Beside the cargo bed of a tracked carrier runs a chain drive that needs a cover, removable for chain service. This is the right-hand one, 500 a year.

Datum: the lower wheel's axis, and the bay-side face of the steel plate behind the chain. The upper wheel is 333 mm higher; the chain reaches 53 mm round both. A tensioning wheel of 40 mm radius sits 81 mm ahead and 175 mm up. Bolt heads stand 34 mm off the plate. A floor bar, up to 55 mm high, passes 38.5 mm off it. From 65 mm behind, a gate lug on the bar's side comes to 33 mm off the plate.

The pod's wall is 3.5 mm off the plate and starts 20 mm up. It is cut away round the chain, at most from 110 mm ahead to 46 mm behind and up to 377 mm high, and the cover must close that opening. The wall's air vents, which must stay free, begin 153 mm ahead and 280 mm up. A frame tube lies 125 to 165 mm ahead, from 45 mm below to 15 mm above. A pan closes the bottom, 66 mm down, and ends 56 mm behind. The plate has M6 threads at 20 mm behind, 100 and 260 up, and at 95 ahead, 70 up. Cargo rubs against the cover.

Depth is the hard part: the face has to fit between bolt heads at 34 mm and a floor bar at 38.5 mm. A 1.5 mm sheet from 36 to 37.5 mm leaves 2 mm inside and 1 mm outside.

The 2 mm doesn't hold against cargo. Round the upper wheel the face is free over a radius of about 70 mm. With a plate stiffness of 21,600 Nmm it gives 0.05 x 70² / 21,600 = 0.011 mm per newton, and the flanges can move 0.5 mm before they meet the wall. So about 130 N on one spot presses a bare face onto the wheel's turning bolt head. I therefore put a self-adhesive polyethylene pad, 1 mm thick and 40 mm across, inside the face on the upper wheel's axis, so that the head rubs on plastic and not on the sheet. The pad leaves 1 mm to the head, so they touch from (1 - 0.5) / 0.011 = 45 N. It wears, and is checked whenever the cover is off for the chain.

I choose 5052 aluminium, laser cut and folded, because it is light to lift off and takes tight bends. Four flanges, 33.5 mm deep, close the rear, the top, a sloping shoulder and the front. They end 0.5 mm from the pod's wall.

The cover reaches 62 mm behind the axis and 398 mm above it, so the chain keeps about 8 mm at the rear and 10 mm at the top. The front wall stops 6.5 mm above the frame tube. Behind the tube the face runs on down to the pan. The bottom stays open, so the cover drops on from above. Three 7 mm holes take M6 x 12 bolts, and posts hold the face off the plate. Loose spacers on long bolts won't do: no hand reaches them once the cover is down, and they fall when the bolts come out. The posts are 36 mm long, with an M6 stud at one end and an M6 thread at the other. They are screwed into the plate with thread-locking compound once the chain is on, so that they don't turn out with their bolts.

The part in build123d (millimetres), without the pad and the posts, which are separate pieces:

```python
"""Right chain cover. x = 0 is its bay-side face, 37.5 mm off the plate, which lies toward -x.
From the lower wheel's axis, y runs rearward and z up.
A polyethylene pad, 40 across and 1 thick, is stuck inside the face at y = 0, z = 333."""

from math import dist
from build123d import *

SHEET = 1.5
CLEAR = {5: 5.5, 6: 7, 8: 9, 10: 11, 12: 13, 20: 20.5, 22: 22.5, 40: 40.5}
SPROCKET_Y = 655
SPROCKET_Z = 280
COVER_X, COVER_HALF, COVER_TOP, COVER_FRONT, COVER_KNEE, COVER_LOW = 306, 62, 678, 490, 540, 214
COVER_BOLTS = [(SPROCKET_Y + 20, 380), (SPROCKET_Y + 20, 540), (560, 350)]
DRIVE_CROSS = (40, 60, 2)
DRIVE_CROSS_Y = 510
POD_X = 470
POD_Z = 520
POD_HALF = 130
WALL_X = POD_X - POD_HALF
APRON = -220
SIDE = Plane.YZ
X = Vector(1, 0, 0)
Y = Vector(0, 1, 0)


def outline(plane, corners):
    """A polygon; a third number rounds that corner."""
    with BuildSketch(plane) as sketch:
        flat = [c[:2] for c in corners]
        clockwise = sum(a[0] * b[1] - a[1] * b[0] for a, b in zip(flat, flat[1:] + flat[:1])) < 0
        Polygon(*(flat[::-1] if clockwise else flat), align=None)
        for corner in corners:
            if len(corner) > 2 and corner[2]:
                fillet(sketch.vertices().sort_by_distance((*corner[:2], 0))[0], corner[2])
    return sketch.sketch


def discs(plane, d, spots=((0, 0),)):
    with BuildSketch(plane) as sketch:
        with Locations(*spots):
            Circle(d / 2)
    return sketch.sketch


def flange(at, out, up, height, t):
    """The section of a square flange: it leaves a sheet's outer face at `at`, going `out`, and rises `up` to height."""
    with BuildSketch(Plane(at, out, out.cross(up))) as sketch:
        with BuildLine():
            RadiusArc((0, 0), (2 * t, 2 * t), -2 * t)
            Polyline((2 * t, 2 * t), (2 * t, height), (t, height), (t, 2 * t))
            RadiusArc((t, 2 * t), (0, t), t)
            Line((0, t), (0, 0))
        make_face()
    return sketch.sketch


def side_about(y, z):
    """The side plane of a piece whose origin lies at the vehicle's y and z."""
    return Plane((0, -y, -z), Y, X)


CUT = Mode.SUBTRACT


def make_left_chain_cover():
    """It drops over the chain, down to the chain pan."""
    side, inset = side_about(SPROCKET_Y, SPROCKET_Z), 2 * SHEET
    rim = [(SPROCKET_Y + COVER_HALF - inset, COVER_LOW), (SPROCKET_Y + COVER_HALF - inset, COVER_TOP - inset),
           (SPROCKET_Y - COVER_HALF, COVER_TOP - inset), (COVER_FRONT + inset, COVER_KNEE), (COVER_FRONT + inset, POD_Z + APRON)]
    chin = DRIVE_CROSS_Y + DRIVE_CROSS[0] / 2 + inset
    with BuildPart() as p:
        extrude(outline(side, rim + [(chin, POD_Z + APRON, 3), (chin, COVER_LOW, 3)]), SHEET)
        for a, b in zip(rim, rim[1:]):
            start, end = side.from_local_coords(a), side.from_local_coords(b)
            way = (end - start).normalized()
            extrude(flange(start + way * SHEET, way.cross(X), X, WALL_X - COVER_X - 0.5, SHEET), dist(a, b) - 2 * SHEET, dir=way)
        extrude(discs(side, CLEAR[6], COVER_BOLTS), SHEET, mode=CUT)
    return p.part


part = make_left_chain_cover()

with BuildPart() as p:
    add(part)
    mirror(about=SIDE, mode=Mode.REPLACE)

result = p.part
```
